Six posts carry the 2 kg plastic cover under a robot's deck. This is the long kind, for the deep ends of the cover. Depths are from the deck's underside.

- Above: a tapped M6 hole in the deck, 14 mm deep.
- Below: the cover's outer face at 151, its wall 2.35 thick, with a clearance hole for an M5 x 12 screw from outside.
- Beside it, around 94 deep: the back of a motor's housing and the side of its brake, each 6 mm from the post's axis.
- A rubber washer, 12 across and 2 thick, lies between post and cover, and seals when squeezed by a fifth.
- The post must not turn loose when the cover screw is undone.
- Steady vibration; 600 a year.

The length follows from the stack: 151 − 2.35 − 1.6 for the squeezed washer gives 147.05 mm. With the cover at its proper depth, the washer is then squeezed by a fifth.

Hexagon bar, 10 across flats, gives a spanner its grip at the lower end, below the motor. Once the cover is on, no spanner reaches the post. So its stud goes in with medium threadlocker, at 2.5 Nm, which puts about 175 MPa in the relief behind its thread. The threadlocker must cure before the cover goes on, as it cracks ABS. The post then stays put when the cover screw, which only squeezes rubber, is undone. In 6061 it is light and turns quickly.

A bar left hexagonal all the way has corners 11.55 across, which pass motor and brake with only 6 − 5.77 = 0.2 mm, and about 20 N sideways at the lower end closes that gap. So the bar is turned to 9.5 round from the shoulder to 135 deep, which clears the flats too and leaves 6 − 4.75 = 1.25 mm; the same push bends the post by about 0.4 mm at 94 deep. The last 12 mm stay hexagonal for the spanner. A sliding-head lathe supports so slender a shank close to the tool.

The M6 stud is 12 long, 2 short of the hole's floor. Behind its thread a relief, 4.5 across and 2 wide, lets the shoulder seat flat on the deck. The lower end has an M5 thread 12 deep, of which the cover screw uses 12 − 2.35 − 1.6 = 8 mm.

CAD program (FreeCAD, mm):

```python
"""Lobe post."""

import math

import FreeCAD as App
import Part
from FreeCAD import Vector

LEAD = 0.5
SQUEEZE = 0.2
RELIEF = (1.5, 2)  # behind an M6 thread: off the diameter, wide
COVER_WALL = 2.35
LOBE_WELL = (118, 149, -151)
STANDOFF_AF = 10
STANDOFF_GRIP = 12  # the hexagon left for the spanner, at the lower end
STANDOFF_SHANK = 9.5  # turned round above it, to clear motor and brake
STANDOFF_STUD = (6, 12)
STANDOFF_THREAD = 12
SEAL_WASHER = (12, 2)


def barrel(diameter, start, end):
    """A cylinder on the z axis between two heights."""
    return Part.makeCylinder(diameter / 2, abs(end - start), Vector(0, 0, min(start, end)))


def standoff_length(well):
    return -well[2] - COVER_WALL - (1 - SQUEEZE) * SEAL_WASHER[1]


length = standoff_length(LOBE_WELL)

stud, reach = STANDOFF_STUD
corner = STANDOFF_AF / 2 / math.cos(math.pi / 6)
points = [
    Vector(corner * math.cos(i * math.pi / 3), corner * math.sin(i * math.pi / 3), -length)
    for i in range(6)
]
hexagon = Part.Face(Part.makePolygon(points + points[:1]))
part = hexagon.extrude(Vector(0, 0, STANDOFF_GRIP))
part = part.multiFuse([
    barrel(STANDOFF_SHANK, STANDOFF_GRIP - length, 0),
    barrel(stud - RELIEF[0], 0, RELIEF[1]),
    barrel(stud, RELIEF[1], reach),
]).removeSplitter()
part = part.makeChamfer(LEAD, [e for e in part.Edges if abs(e.CenterOfMass.z - reach) < 0.01])
part = part.cut(barrel(5, -length, STANDOFF_THREAD - length))

result = part
Part.show(result)
```
